Needed: 200 a year of the upper half of a cable grip, inside the cabinet of an induction heater. It presses the cable to the remote heating head into a fixed lower half, so that its terminals never feel a pull.

- Datum: the lower half's flat top face, 40 mm wide and 12 mm long along the cable.
- Cable: 7 mm diameter with a soft jacket; its conductors carry 200 V at 1 MHz. It lies in a half-round groove, 3.5 mm deep, in the lower half.
- The cable is to be flattened by 0.8 mm, however hard the screws are tightened.
- Two M4 screws pass down through both halves, 28 mm apart, one on each side of the cable.
- Load: 80 N along the cable, when someone trips over the lead.
- Warm, ventilated cabinet; a hose joint nearby may drip.

What matters is a fixed squeeze. The jaw's groove has the cable's radius of 3.5 mm but is only 2.7 mm deep. With 3.5 mm below, the cable has 6.2 mm instead of 7 when the faces meet, and further tightening cannot crush it.

Two recesses across the groove, 2.4 mm wide and 0.6 mm deeper, give the displaced jacket somewhere to go. It swells into them and locks behind the ribs.

With an assumed friction of 0.3 on both sides, holding 80 N takes 80 / (2 x 0.3) = 133 N of pressure. Once the faces meet, the squeeze sets that pressure, not the screws, and whether the soft jacket gives so much is still open. Before the first lot is milled, a sample grip must hold the warm cable at 80 N; if it slips, both halves must be made longer along the cable, which adds hold while the squeeze stays at 0.8 mm. The jaw is 10 mm high, which leaves 6.7 mm over the recesses. Between screws 28 mm apart it bends with 133 x 28 / 4 / (12 x 6.7² / 6) = 10 MPa, far below what G10 laminate bears. G10 also insulates, should the jacket wear through.

It is milled, 40 mm wide and 12 mm long like the face it meets, with two 4.5 mm screw holes.

CAD program (OpenSCAD, mm):

```openscad
// Clamp jaw. The face that meets the lower half is y = 0; the jaw rises along y, and the cable lies along z.

$fn = 96;

CLEAR = [[3, 3.4], [4, 4.5], [5, 5.5], [6, 6.6]];  // ISO 273 medium
CABLE_D = 7;
JAW_T = 12;
JAW_SQUEEZE = 0.8;  // the upper groove is so much shallower, and flattens the cable as the faces meet
// two across the groove, into which the jacket swells
JAW_RECESS_W = 2.4;
JAW_RECESS_DEEP = 0.6;
JAW_RECESS_PITCH = 4.8;
// in the cabinet
JAW_W = 40;
JAW_H = 10;
JAW_PITCH = 28;
JAW_RECESS_L = CABLE_D + 2 * JAW_RECESS_DEEP;
wide = JAW_W;
high = JAW_H;
pitch = JAW_PITCH;
screw = 4;
squeeze = JAW_SQUEEZE;
eps = 0.01;

module slot(length, width) {
    hull()
        for (side = [-1, 1])
            translate([side * (length - width) / 2, 0])
                circle(d = width);
}

module jaw() {
    difference() {
        linear_extrude(JAW_T, center = true)
            difference() {
                translate([-wide / 2, 0])
                    square([wide, high]);
                translate([0, -squeeze])
                    circle(d = CABLE_D);
            }

        // recesses across the groove
        for (side = [-1, 1])
            translate([0, -eps, side * JAW_RECESS_PITCH / 2])
                rotate([-90, 0, 0])
                    linear_extrude(JAW_RECESS_L / 2 - squeeze + eps)
                        slot(JAW_RECESS_L, JAW_RECESS_W);

        // screw holes
        for (side = [-1, 1])
            translate([side * pitch / 2, -eps, 0])
                rotate([-90, 0, 0])
                    cylinder(d = lookup(screw, CLEAR), h = high + 2 * eps);
    }
}

jaw();
```
